This casing is a palletizing robot's elbow: it houses the drives of the elbow and of the forearm's roll, each in its own grease, 80 times a year. With the elbow axis along y as datum, x forward and z up, the elbow reducer (156 mm across, 126 mm pilot, 24 M6 screws on a 141 mm circle) seats at y = -100 and its motor (80 mm spigot, four M6 on a 100 mm circle) at y = 20; the roll axis lies along x at z = 150, with a 140 mm reducer (112 mm pilot, eight M6 on a 127 mm circle) at x = 160, a 47 mm gear bearing at x = 89 to 96, a 40 mm pipe seal at x = 80 to 87, and a motor with 50 mm spigot and four M5 on a 70 mm circle at x = 80, y = 52, z = 180. Outside, the casing carries a harness clamp (two M6 at y = -105), a harness tray (two M6 at y = 20) and the shelf and rail of a valve box (three M6 at z = 225). A brake stop puts 1,710 N m on the elbow seat, the lower arm passes at y = -123, and every kilogram loads the shoulder.

Two crossing drives need closed rooms and little weight, so this is a hollow casting in A356, heat-treated to T6. Eighty a year suit sand. The mould parts at y = 0, the plane of the roll axis, and the outside drafts 1.5 degrees both ways from it.

Each drive has its own room, cast in and then bored at its seats. The elbow's opens at y = -105, where a 5 mm recess brings the reducer to its seat; the casing's face stays 18 mm from the lower arm. The roll's opens at the front face at x = 195 and ends at x = 97. The 17 mm of metal left behind it holds the gear bearing and the pipe seal back to back.

Between the rooms a pocket is cored out to save weight. It stays open at y = 20, where its core is held and most of its sand comes out. A plug closes a second hole for the sand in the face at y = -105, and small holes there help to drain it.

The elbow reducer's 24 M6 threads are 15 mm deep. At a friction factor of 0.12 and 13.2 kN each, the screws hold 24 x 0.12 x 13.2 x 70.5 = 2,680 N m against 1,710.

CAD program (build123d, mm):

```python
"""Elbow casing."""

import math
from collections import namedtuple
from functools import cache
from build123d import *

ELBOW_UP = 150
PITCH = {3: 0.5, 4: 0.7, 5: 0.8, 6: 1, 8: 1.25, 10: 1.5, 12: 1.75, 14: 2, 16: 2}
TAP_DRILL = {3: 2.5, 4: 3.3, 5: 4.2, 6: 5, 8: 6.8, 10: 8.5, 12: 10.2, 14: 12, 16: 14}
CLEARANCE = {3: 3.4, 4: 4.5, 5: 5.5, 6: 6.6, 8: 9, 10: 11, 12: 13.5, 14: 15.5, 16: 18}
COUNTERBORE = {3: 6.5, 4: 8, 5: 10, 6: 11, 8: 15, 10: 18, 12: 20, 14: 24}
DRILL_POINT = 140
LEAD_IN = 0.6
RING_PRESS = 0.01
BOND = 0.02
GROOVE_DEPTH = 1.5
DRAFT = math.tan(math.radians(1.5))
Holes = namedtuple("Holes", "plane points m d depth thread sink blind lead", defaults=[0])
Seat = namedtuple("Seat", "plane steps")  # a stepped bore: (diameter, depth) from the mouth inward


def facing(way, at):
    """The plane through a point that looks along an axis. Its own x and y: Y, Z on an X face; X, Z on a Y face; X, Y on a Z face, the first reversed on -X and +Y, the second on -Z."""
    z_dir, x_dir = {"+X": ((1, 0, 0), (0, 1, 0)), "-X": ((-1, 0, 0), (0, -1, 0)), "+Y": ((0, 1, 0), (-1, 0, 0)),
                    "-Y": ((0, -1, 0), (1, 0, 0)), "+Z": ((0, 0, 1), (1, 0, 0)), "-Z": ((0, 0, -1), (1, 0, 0))}[way]
    return Plane(origin=at, x_dir=x_dir, z_dir=z_dir)


def polar(radius, angles):
    return [(radius * math.cos(math.radians(a)), radius * math.sin(math.radians(a))) for a in angles]


def spaced(count, start=0):
    return [start + 360 * k / count for k in range(count)]


def tapped(plane, points, m, thread, sink=0, through=False):
    return Holes(plane, points, m, TAP_DRILL[m], sink + thread + (0 if through else 2 * PITCH[m]), sink + thread, sink, not through)


def port(plane, points, depth, m=8, pitch=1, thread=11, blind=False):
    """A fine thread for a nipple or a plug, drilled on into the room or the cross hole behind."""
    return Holes(plane, points, m, m - pitch, depth, thread, 0, blind)


def clear(plane, points, m, depth, sink=0):
    return Holes(plane, points, m, CLEARANCE[m], depth, 0, sink, False)


def plain(plane, points, d, depth, blind=False, lead=0):
    return Holes(plane, points, 0, d, depth, 0, 0, blind, lead)


def zero_hole(way, at):
    """A reamed hole on each side of a joint: the two pins of the mastering gauge enter them only at the axis's zero."""
    return plain(facing(way, at), CENTRE, 4, 7, blind=True)


def outline(points):
    """A face through (x, y) or (x, y, corner radius) points."""
    spots, edges, ends = [Vector(p[0], p[1]) for p in points], [], []
    for k, p in enumerate(spots):
        radius = points[k][2] if len(points[k]) > 2 else 0
        a, b = (spots[k - 1] - p).normalized(), (spots[(k + 1) % len(spots)] - p).normalized()
        half = math.radians(a.get_angle(b)) / 2
        ends.append((p + a * (radius / math.tan(half)), p + (a + b).normalized() * (radius / math.sin(half) - radius), p + b * (radius / math.tan(half))) if radius else (p, None, p))
    for k, (start, middle, end) in enumerate(ends):
        if middle is not None:
            edges.append(Edge.make_three_point_arc(start, middle, end))
        if (ends[(k + 1) % len(ends)][0] - end).length > 1e-6:
            edges.append(Edge.make_line(end, ends[(k + 1) % len(ends)][0]))
    face = Face(Wire(edges))
    return face if face.normal_at().Z > 0 else -face


def wrapped(circles, inset=0.0):
    """A face wrapped counter-clockwise round (x, y, radius) circles; a negative radius is a hollow."""
    circles, touches, edges = [(Vector(x, y), r - inset) for x, y, r in circles], [], []
    for (a, ra), (b, rb) in zip(circles, circles[1:] + circles[:1]):
        touches.append(math.atan2(b.Y - a.Y, b.X - a.X) - math.acos((ra - rb) / (b - a).length))
    spot = lambda k, angle: circles[k][0] + Vector(math.cos(angle), math.sin(angle)) * circles[k][1]
    for k, (_, radius) in enumerate(circles):
        sweep = (touches[k] - touches[k - 1]) % math.tau - (math.tau if radius < 0 else 0)
        edges.append(Edge.make_three_point_arc(spot(k, touches[k - 1]), spot(k, touches[k] - sweep / 2), spot(k, touches[k])))
        edges.append(Edge.make_line(spot(k, touches[k]), spot((k + 1) % len(circles), touches[k])))
    return Face(Wire(edges))


def rounds(x0, x1, y0, y1, r):
    """The four circles of a rounded rectangle."""
    return [(x1 - r, y0 + r, r), (x1 - r, y1 - r, r), (x0 + r, y1 - r, r), (x0 + r, y0 + r, r)]


def revolved(profile, at=Plane.XY):
    """The solid of (diameter, z) or (diameter, z, corner radius) points about the plane's normal."""
    section = Plane(at.origin, at.x_dir, -at.y_dir) * outline([(p[0] / 2, *p[1:]) for p in profile])
    return Solid.revolve(section, 360, Axis(at.origin, at.z_dir))


def turn(profile, at=Plane.XY, mode=Mode.ADD):
    add(revolved(profile, at), mode=mode)


def prism(face, plane, z0, z1, mode=Mode.ADD):
    extrude(plane.offset(z0) * face, z1 - z0, dir=plane.z_dir, mode=mode)


def block(x0, x1, y0, y1, z0, z1, r=0, mode=Mode.ADD):
    prism(outline([(x0, y0, r), (x1, y0, r), (x1, y1, r), (x0, y1, r)]), Plane.XY, z0, z1, mode)


def lofted(plane, levels, ruled=True):
    """The solid through (height, face) levels over a plane."""
    return Solid.make_loft([(plane.offset(z) * face).outer_wire() for z, face in levels], ruled)


def drafted(circles, plane, z0, z1, parting=0, edge=0):
    """A cast body along the pull: full size at the parting, drafted both ways, its far edges rounded."""
    heights = sorted({z0, z1, min(max(parting, z0), z1)})
    body = lofted(plane, [(z, wrapped(circles, DRAFT * abs(z - parting))) for z in heights])
    rims = [e for e in body.edges() for z in (z0, z1) if z != parting and all(abs(plane.to_local_coords(e @ t).Z - z) < 1e-4 for t in (0, 0.5, 1))]
    return body.fillet(edge, rims) if edge else body


def inside_corners(body):
    """The edges in the hollows where a casting's shapes meet."""
    faces, found = [(face, face.edges()) for face in body.faces()], []
    for edge in body.edges():
        sides = [face.normal_at(edge @ 0.5) for face, edges in faces if any(edge.is_same(e) for e in edges)]
        if len(sides) == 2 and sides[0].dot(sides[1]) < 0.97 and body.solid().is_inside(edge @ 0.5 + (sides[0] - sides[1]).normalized() * 0.2):
            found.append(edge)
    return ShapeList(found)


def drill(*tables):
    """Cuts hole tables: lead-in or counterbore, thread at its major diameter, drilled depth, drill point."""
    for h in tables:
        profile, top = [(0, 0)] + [(h.d + 2 * h.lead, 0)] * (h.lead > 0), h.lead
        for d, depth in ((COUNTERBORE.get(h.m), h.sink), (h.m, h.thread), (h.d, h.depth)):
            if depth > top:
                profile, top = profile + [(d, -top), (d, -depth)], depth
        profile.append((0, -top - h.blind * h.d / 2 / math.tan(math.radians(DRILL_POINT / 2))))
        cutter = revolved(profile)
        add([cutter.moved(h.plane.location * Pos(x, y)) for x, y in h.points], mode=Mode.SUBTRACT)


def bore(*seats):
    """Cuts stepped bores, each step with its lead-in."""
    for seat in seats:
        profile, top = [(0, 0)], 0
        for d, depth in seat.steps:
            profile, top = profile + [(d + 2 * LEAD_IN, -top), (d, -top - LEAD_IN), (d, -depth)], depth
        turn(profile + [(0, -top)], seat.plane, Mode.SUBTRACT)


def top(z):
    return facing("+Z", (0, 0, z))


def underside(z):
    return facing("-Z", (0, 0, z))


CENTRE = [(0, 0)]
BEARINGS = {"6205": (25, 52, 15), "6003": (17, 35, 10), "6902": (15, 28, 7), "6900": (10, 22, 6), "6807": (35, 47, 7), "6808": (40, 52, 7), "6814": (70, 90, 10)}
BEARING = {number: (number, *sizes) for number, sizes in BEARINGS.items()}
Motor = namedtuple("Motor", "frame spigot pcd screw shaft reach front housing bearing seal stator stack turns overhang rotor tie tie_r brake brake_r brake_screw cap shim socket_z torque amps holding channel rib guard")
MOTORS = {
    "Large": Motor(130, 110, 145, 8, 19, 45, 12, 172, BEARING["6205"], (40, 7), 118, 116, 8, 7, 76, 6, 64, (103, 43), 42, 5, (100, 35), 42, -168, 14, 25, 22, (16, 5), 11, 1),
    "Medium": Motor(90, 80, 100, 6, 14, 35, 9, 169, BEARING["6003"], (30, 7), 76, 122, 8, 0, 48, 4, 42.8, (72, 32), 28, 4, (70, 28), 25, -101, 5.8, 12, 10, (10, 4), 5, 1),
    "Small": Motor(60, 50, 70, 5, 12, 24, 7, 94, BEARING["6902"], (24, 5), 50, 54, 6, 0, 30, 3, 28.3, (48, 22), 19.5, 3, (50, 20), 20, -68, 1.6, 3.5, 2, (6, 3), 0, 0.3),
}
SPIGOT_H = 3
SPIGOT_SEAT = SPIGOT_H + GROOVE_DEPTH  # an O-ring lies under the spigots of the two larger frames
SHAFT_SHOULDER, END_GAP = SPIGOT_H + 2, 0.5  # the hub stands proud of the shaft's end
END_WASHER = {12: (17, 3, 12), 19: (25, 4, 20)}  # diameter, thickness, length of its screw


def motor_mount(m):
    return clear(underside(-m.front), polar(m.pcd / 2, spaced(4, 45)), m.screw, m.front)


def hub_length(size):
    return MOTORS[size].reach + END_GAP - SHAFT_SHOULDER


Reducer = namedtuple("Reducer", "name ratio od flange pilot back nose case_top hub race out bore case_holes out_holes crank_r crank_angle crank_d")
J1_CASE_SCREWS = polar(115, (22, 37, 52, *range(128, 269, 20)))
J2_OUT_SCREWS = polar(57, [a + b for a in spaced(3, 38) for b in (-27, -9, 9, 27)]) + polar(34, spaced(3, 38))
J3_OUT_SCREWS = polar(34, spaced(12, 15))
J4_CASE_SCREWS = polar(63.5, (75, 105, 135, 160, 185, 210, 310, 340))


def pairs(radius, apart):
    return polar(radius, [a + b for a in spaced(3, 90) for b in (-apart, apart)])


REDUCERS = {
    "J1": Reducer("hollow cycloidal reducer 250, 37.5 to 1, 1000 N m, tilting moment 3900 N m, bore 70", 37.5, 250, 69, 192, 14, 0, 69, 160, 12, 75, 70,
                  tapped(underside(0), J1_CASE_SCREWS, 10, 22), clear(underside(-6), pairs(61, 17), 14, 81, 14.5), 62, 90, 18),
    "J2": Reducer("cycloidal reducer 222, 160 to 1, 1800 N m", 160, 222, 25, 190, 30, 190, 30, 156, 11, 57, 42,
                  clear(top(25), polar(103, spaced(16, 11.25)), 8, 25, 8.5), tapped(top(57), J2_OUT_SCREWS, 10, 20), 50, 98, 22),
    "J3": Reducer("cycloidal reducer 156, 150 to 1, 700 N m", 150, 156, 20, 126, 25, 0, 20, 104, 7, 40, 30,
                  clear(top(20), polar(70.5, spaced(24, 7.5)), 6, 20, 6.5), tapped(top(40), J3_OUT_SCREWS, 10, 16), 37, 30, 14),
    "J4": Reducer("hollow cycloidal reducer 140, 30 to 1, 120 N m, tilting moment 1100 N m, bore 30", 30, 140, 35, 112, 14, 0, 35, 88, 9, 42, 30,
                  tapped(underside(0), [(x, -y) for x, y in J4_CASE_SCREWS], 6, 15), clear(underside(-6), pairs(31, 18), 8, 48, 7), 32, 90, 10),
    "J5": Reducer("cycloidal reducer 110, 59 to 1, 122 N m, input to 3900 rpm", 59, 110, 16, 0, 1, 88, 30, 68, 6, 42, 16,
                  clear(underside(0), polar(49.5, spaced(10, 18)), 4, 16, 4.5), clear(underside(7), pairs(22.5, 21), 8, 35, 3.5), 23, 90, 8),
}
J5_INPUT_END, J5_INPUT_SHOULDER = -10.5, 3
INPUT_D = {"J1": 94, "J2": 40, "J3": 28, "J4": 48, "J5": 15}
Gear = namedtuple("Gear", "module teeth width bore hub recess keyed")
IDLER_BEARING, IDLER_LIP = BEARING["6900"], (19, 2)
CENTRE_BEARING, CENTRE_SHOULDER, GEAR_PILOT = {"J1": BEARING["6814"], "J4": BEARING["6807"]}, 8, 2
BEARING_FLOAT = 0.4  # room behind the bearing of a centre gear


def keyed_gear(module, teeth, width, bore, hub, length):
    """The end washer lies in the recess, this length from the hub's face."""
    return Gear(module, teeth, width, bore, [hub], (END_WASHER[bore][0] + 1, hub[1] + width - length), True)


def hollow_gear(axis, module, teeth, width, bore, shoulder):
    """Screwed to the reducer's input; its hub runs in a bearing in the casting."""
    _, d, _, seat = CENTRE_BEARING[axis]
    return Gear(module, teeth, width, bore, [(shoulder, CENTRE_SHOULDER), (d + RING_PRESS, CENTRE_SHOULDER + seat)], (INPUT_D[axis], GEAR_PILOT), False)


GEARS = {"J1 pinion": keyed_gear(2, 22, 22, MOTORS["Large"].shaft, (36, 29.5), hub_length("Large")), "J1 centre gear": hollow_gear("J1", 2, 88, 20, 64, 73),
         "J4 pinion": keyed_gear(1.25, 24, 14, MOTORS["Small"].shaft, (22, 18), hub_length("Small")), "J4 centre gear": hollow_gear("J4", 1.25, 72, 12, 30, 37),
         "J5 pinion": keyed_gear(1.5, 22, 11, MOTORS["Small"].shaft, (22, 14), hub_length("Small")),
         "J5 idler": Gear(1.5, 52, 10, IDLER_LIP[0], [], (IDLER_BEARING[2] + BOND, 10 - IDLER_LIP[1]), False),
         "J5 gear": keyed_gear(1.5, 34, 11, MOTORS["Small"].shaft, (22, 8), J5_INPUT_SHOULDER - J5_INPUT_END + END_GAP)}


def centres(a, b):
    return GEARS[a].module * (GEARS[a].teeth + GEARS[b].teeth) / 2


Pipe = namedtuple("Pipe", "bore d collar collar_h length seal")
PIPES = {"J1": Pipe(54, 60, 78, 5, 152, (60, 80, 8)), "J4": Pipe(23, 28, 38, 5, 130, (28, 40, 7))}
ALONG = facing("+X", (0, 0, 0))
SIDE = facing("-Y", (0, 0, 0))  # the parting of the casing; its z runs toward the lower arm
J3_SEAT = facing("-Y", (0, -100, 0))
ELBOW_Y, ELBOW_FRONT, ELBOW_REAR, ELBOW_TOP = (-105, 20, 95, 182), 195, 80, 225  # y: near face, J3 motor face, far face, wing
ELBOW_PROFILE = [(0, 0, 83), (124, -52, 22), (189, 17, 10), (189, 220, 10), (138, 212, 18), (14, 142, -48)]
ELBOW_BLOCK, ELBOW_WING = rounds(ELBOW_REAR - 4, ELBOW_FRONT + 3.5, 68, ELBOW_TOP + 4.5, 14), rounds(165, ELBOW_FRONT + 3.2, 48, 116, 9)
ELBOW_BLOCK_NEAR = -54  # behind the sloping flank, the block walls in the rear of the J4 grease room
ELBOW_REAR_PAD = rounds(-110, 36, -28, 95, 12)
ELBOW_POCKET = [(112, -42, 14), (152, 6, 10), (152, 50, 10), (84, 50, 10)]
ELBOW_BAY = ([(146, 44, 10), (162, 72, 10), (162, 186, 10), (132, 186, 10), (76, 98, 10), (88, 52, 10)],  # beside the J4 room, seen from the side and from the front
             [(-83, 42, 8), (-42, 42, 8), (-42, 68, 8), (0, ELBOW_UP, -76), (-84.5, 188, 6.5)])
J4_MOTOR_ANGLE = 30
J4_MOTOR_AT = polar(centres("J4 pinion", "J4 centre gear"), [J4_MOTOR_ANGLE])[0]
J4_MOTOR_SEAT = facing("+X", (ELBOW_REAR, J4_MOTOR_AT[0], ELBOW_UP + J4_MOTOR_AT[1]))
ELBOW_FRONT_FACE, ELBOW_REAR_FACE = facing("+X", (ELBOW_FRONT, 0, ELBOW_UP)), facing("-X", (ELBOW_REAR, 0, ELBOW_UP))
ELBOW_NEAR_FACE, ELBOW_FAR_FACE = facing("-Y", (0, ELBOW_Y[0], 0)), facing("+Y", (0, ELBOW_Y[1], 0))
ELBOW_J3_SEAT = Seat(ELBOW_NEAR_FACE, [(168, 5), (REDUCERS["J3"].pilot, 31)])
ELBOW_J3_MOTOR_SEAT = Seat(ELBOW_FAR_FACE, [(MOTORS["Medium"].spigot, SPIGOT_SEAT), (44, 28)])
ELBOW_J4_SEAT = Seat(ELBOW_FRONT_FACE, [(REDUCERS["J4"].od + 1, 35), (REDUCERS["J4"].pilot, 50)])
ELBOW_J4_MOTOR_SEAT = Seat(facing("-X", J4_MOTOR_SEAT.origin), [(MOTORS["Small"].spigot, 4), (38, 39)])
ELBOW_SEAL_SEAT = Seat(ELBOW_REAR_FACE, [(PIPES["J4"].seal[1], PIPES["J4"].seal[2]), (PIPES["J4"].d + 4, 9)])
J4_ROOM_L = 98
ELBOW_BEARING_SEAT = Seat(ELBOW_FRONT_FACE.offset(-J4_ROOM_L), [(CENTRE_BEARING["J4"][2], CENTRE_BEARING["J4"][3] + 1 + BEARING_FLOAT)])
ELBOW_J3_HOLES = tapped(J3_SEAT, REDUCERS["J3"].case_holes.points, 6, 15)
ELBOW_J4_SCREWS = clear(ELBOW_REAR_FACE.offset(36), [(-x, y) for x, y in J4_CASE_SCREWS], 6, 116, 83)
ELBOW_MOTOR_HOLES = [tapped(ELBOW_FAR_FACE, motor_mount(MOTORS["Medium"]).points, 6, 14), tapped(ELBOW_J4_MOTOR_SEAT.plane, polar(MOTORS["Small"].pcd / 2, spaced(4, 45 - J4_MOTOR_ANGLE)), 5, 11)]
ELBOW_SPARE_HOLES = tapped(ELBOW_FRONT_FACE, [(-72, 62), (-92, 27), (-82, 5), (72, 62)], 6, 13)  # for the user's brackets
ELBOW_WING_HOLES = plain(ELBOW_FRONT_FACE, [(68, -92), (131, -88), (168, -48)], 6.6, 34)
ELBOW_CLAMP_HOLES = tapped(ELBOW_NEAR_FACE, [(180, 25), (180, 44)], 6, 13)
ELBOW_PLUG_HOLE = port(ELBOW_NEAR_FACE, [(105, 40)], 14, 20, 1.5, 14)  # a second way out for the sand of the pocket, whose mouth is at y = 20
ELBOW_GREASE_HOLES = [port(ELBOW_FAR_FACE, [(52, 0)], 32), port(facing("+Y", (130, ELBOW_Y[2], ELBOW_UP)), [(0, -35.5), (0, 35.5)], 66)]  # vent of J3; drain and vent of J4, whose inlet is in the forearm
ELBOW_FIXTURE_HOLES = plain(ELBOW_NEAR_FACE, [(112, 2), (140, 44), (114, -36)], 5, 14)  # drains of the pocket, which also hold the casting on the mill
ELBOW_TRAY_HOLES = tapped(ELBOW_FAR_FACE, [(-182, 19), (-182, 35)], 6, 13)
ELBOW_TOP_HOLES = tapped(top(ELBOW_TOP), [(165, -80), (108, 56), (182, 56)], 6, 14)
ELBOW_ZEROS = [zero_hole("-X", (-81.5, -85, 0)), zero_hole("+Y", (182, ELBOW_Y[2], ELBOW_UP))]


@cache
def elbow_body():
    with BuildPart() as body:
        add(drafted(ELBOW_PROFILE, SIDE, -ELBOW_Y[1], -ELBOW_Y[0], edge=4))
        add(drafted(ELBOW_BLOCK, SIDE, -ELBOW_Y[2], -ELBOW_BLOCK_NEAR, edge=4))
        add(drafted(ELBOW_WING, SIDE, -ELBOW_Y[3], -1, edge=3).moved(Pos(1.7, 0, 0)))
        fillet(inside_corners(body.part), 5)
    return body.part


def elbow_rooms(prints=0):
    """The J3 and J4 grease rooms and the pocket between them."""
    j3 = revolved([(0, -98), (114, -98, 8), (120, 1), (0, 1)], ELBOW_NEAR_FACE)
    j4 = revolved([(0, -J4_ROOM_L), (100, -J4_ROOM_L, 4), (100, -50), (98, -49), (98, 6 + prints), (0, 6 + prints)], ELBOW_FRONT_FACE)
    with BuildPart() as pocket:
        prism(wrapped(ELBOW_BAY[0]), SIDE, 0, 100)
        prism(wrapped(ELBOW_BAY[1]), ALONG, 0, 200, Mode.INTERSECT)
        add(lofted(SIDE, [(y, wrapped(ELBOW_POCKET, abs(y) * DRAFT)) for y in (-ELBOW_Y[1] - 4 - prints, 0, -ELBOW_Y[0] - 13)]))
    return j3, j4, pocket.part


with BuildPart() as casing:
    add(elbow_body())
    add(list(elbow_rooms()), mode=Mode.SUBTRACT)
    block(ELBOW_FRONT, 220, -120, 200, -20, 240, mode=Mode.SUBTRACT)
    block(70, 220, -120, 120, ELBOW_TOP, 240, mode=Mode.SUBTRACT)
    prism(wrapped(ELBOW_REAR_PAD), ELBOW_REAR_FACE, 0, 45, Mode.SUBTRACT)
    bore(ELBOW_J3_SEAT, ELBOW_J3_MOTOR_SEAT, ELBOW_J4_SEAT, ELBOW_J4_MOTOR_SEAT, ELBOW_SEAL_SEAT, ELBOW_BEARING_SEAT)
    drill(ELBOW_J3_HOLES, ELBOW_J4_SCREWS, *ELBOW_MOTOR_HOLES, ELBOW_SPARE_HOLES, ELBOW_WING_HOLES, ELBOW_CLAMP_HOLES, ELBOW_PLUG_HOLE, *ELBOW_GREASE_HOLES,
          ELBOW_FIXTURE_HOLES, ELBOW_TRAY_HOLES, ELBOW_TOP_HOLES, *ELBOW_ZEROS)

result = casing.part
```
